A wall box for a safety isolator, hosed daily with alkaline cleaner, needs its back, side walls and two long sealing edges in at most 1 kg and 185 mm of width; 1 mm end plates with matching edges close it 125 mm above and below centre. From the wall face and box centre, M6 wall screws stand at ±55 and ±100 mm, the door's 5 mm foam lies 104 to 109 mm out along lines 67 mm left and right and needs 25 to 40% squeeze, and a lock cam pulls on a rear-facing surface 93 mm out, at mid-height on the left. Hinge leaves of 8 × 24 mm sit 94 mm out, 74.5 mm right and 75 mm up and down, rail stand-offs at ±60 mm and 15 mm up, and earth studs on the back and right wall, while a 91 mm wide switching unit must pass out through the front, on 4,000 boxes a year.

The box must seal under a hose, carry its fittings and stay below 1 kg. 304 stainless withstands the cleaner and takes the welded end plates, leaves and studs. A laser blank with six bends needs no mould at 4,000 a year.

The sheet is 1 mm: 400 × 250 × 1 mm at 7.9 g/cm³ is 0.79 kg, while 1.5 mm would give 1.18 kg. Folded edges supply the stiffness. Each side wall turns inward into a 15 mm gutter, then forward into a lip that ends 105.7 mm out. The lip sinks 1.7 mm into the foam, or 34%. The gutter's rear face takes the cam and its front the hinge leaves.

The lips stand 133 mm apart inside, so the 91 mm unit passes. The gutters are mitred at 45° to meet those of the end plates. All bends share a 1 mm inside radius, and the four 6.5 mm wall holes lie 22 mm clear of them.

The part in CadQuery (millimetres):

```python
"""Body."""

import cadquery as cq

WIDTH, HEIGHT, DEPTH = 165, 250, 110
SHEET = 1  # also the inside radius of its bends
FOLD = 2 * SHEET
BODY_D = 94
GUTTER = 15
LIP_TOP = 105.7
LIP_X, LIP_Y = WIDTH / 2 - GUTTER, HEIGHT / 2 - GUTTER
WALL_HOLE, WALL_PITCH = 6.5, (110, 200)  # for M6


def filled(inset):
    """Solid block within the walls, gutters and lips, inset from their outer face."""
    wall, lip, gutter = WIDTH / 2 - inset, LIP_X - inset, BODY_D - inset
    convex, concave = FOLD - inset, SHEET + inset
    return (
        cq.Workplane("XZ")
        .moveTo(0, inset)
        .lineTo(wall - convex, inset)
        .tangentArcPoint((wall, inset + convex), relative=False)
        .lineTo(wall, gutter - convex)
        .tangentArcPoint((wall - convex, gutter), relative=False)
        .lineTo(lip + concave, gutter)
        .tangentArcPoint((lip, gutter + concave), relative=False)
        .lineTo(lip, LIP_TOP)
        .lineTo(0, LIP_TOP)
        .close()
        .extrude(HEIGHT / 2, both=True)
    )


def body_block(inset):
    """Both halves of the block."""
    half = filled(inset)
    return half.union(half.mirror("YZ"))


# What the upper end plate takes of the front frame.
half = [
    (LIP_X + SHEET, LIP_Y + SHEET),
    (WIDTH / 2 - FOLD, HEIGHT / 2 - FOLD),
    (WIDTH / 2 - FOLD, HEIGHT / 2),
]
mitre = (
    cq.Workplane("XY", origin=(0, 0, BODY_D - FOLD))
    .polyline(half + [(-x, y) for x, y in reversed(half)])
    .close()
    .extrude(DEPTH)
)

holes = cq.Workplane("XY").rarray(*WALL_PITCH, 2, 2).circle(WALL_HOLE / 2).extrude(FOLD)

result = (
    body_block(0)
    .cut(body_block(SHEET))
    .cut(mitre)
    .cut(mitre.mirror("XZ"))
    .cut(holes)
)
```
